Two thin flat cables end their rolling loop in a moving slider and must be held there without damage. A screw alone would cut them, so a loose piece is needed between screw and cables.

Datum: x = 0 is the face that the cables lie against, z = 0 the ceiling above them.

- The face is 10 mm long and reaches down to z = -6.3.
- The cables lie flat on it, together 0.6 mm thick, from z = -6.65 to -2.15.
- The opposite wall is 2.5 mm away. An M3 nylon screw comes through it, its axis at z = -3.7, in the middle of the length.
- The piece goes in from below, and only the screw may hold it.
- It must not crush the cables if the screw is overtightened.
- The slider moves at 250 mm/s.
- Needed: 150 a year.

Ten millimetres long and two thick, with a step and a dimple, this piece would be awkward to clamp for milling, and 150 a year do not pay for a mould. I print it from PA12 powder, which is tough and does not cut the cables' insulation.

The pad is 1.7 mm thick over the cables and covers the whole length of the face, so it spreads the screw's force. Above the cables a heel stands 0.6 mm further forward, as much as the two cables are thick. It steadies the pad, but it cannot take the rest of the force when the screw is driven hard. The screw's axis lies 1.75 mm below the heel's lower edge and the middle of the clamped cables 2.28 mm, so the cables still bear 1.75 / 2.28, about three quarters. What guards them is the nylon screw: its core of 4.5 mm² gives way at about 80 MPa, so it pushes with 360 N at most. Even if all of that fell on half of the 10 x 4.15 mm of cable under the pad, it would be 17 MPa, and the polyester film that insulates such thin cables stands over 50 MPa. A steel screw must therefore never take its place. The heel stays 0.2 mm clear of the cables' upper edge.

In all the pad is 2.3 mm deep, which leaves 0.2 mm to slip it into the 2.5 mm gap. The cables go in together with it, lying in its step: to pass cables already on the face, the heel would need 2.9 mm. The screw's tip turns in a dimple 3.4 mm wide and 0.6 deep, and this keeps the pad from dropping out or creeping along.

The model, in FreeCAD:

```python
"""Cable pad. x = 0 is the face that the cables lie against, which runs from y = 2 to 12; the ceiling above them is at z = -5.5 here."""

import FreeCAD as App
import Part
from FreeCAD import Vector

CLEAR = {2: 2.4, 2.5: 2.9, 3: 3.4, 4: 4.5, 5: 5.5, 6: 6.6}
FLAT_T = 0.3
ARM_H = 30
ARM_WALL = 2
Y_CARRIAGE_Z, Y_CHANNEL_TOP = (-11.8, ARM_H / 2 - ARM_WALL - 0.5), -5.5
FLAT_W, FLAT_Z = 4.5, -9.9
ANVIL_Y = (2, 12)
ANVIL_SCREW_Z = -9.2
PAD_T = 1.7
PAD_DIMPLE = 0.6
X = Vector(1, 0, 0)


def block(x, y, z):
    """A box between limits."""
    return Part.makeBox(x[1] - x[0], y[1] - y[0], z[1] - z[0], Vector(x[0], y[0], z[0]))


face, top = -2 * FLAT_T, Y_CHANNEL_TOP - 0.2
part = block((face - PAD_T, face), ANVIL_Y, (Y_CARRIAGE_Z[0], top))
part = part.fuse(block((face, 0), ANVIL_Y, (FLAT_Z + FLAT_W / 2 + 0.2, top)))
part = part.cut(Part.makeCylinder(CLEAR[3] / 2, PAD_DIMPLE, Vector(face - PAD_T, sum(ANVIL_Y) / 2, ANVIL_SCREW_Z), X))

result = part.removeSplitter()
Part.show(result)
```
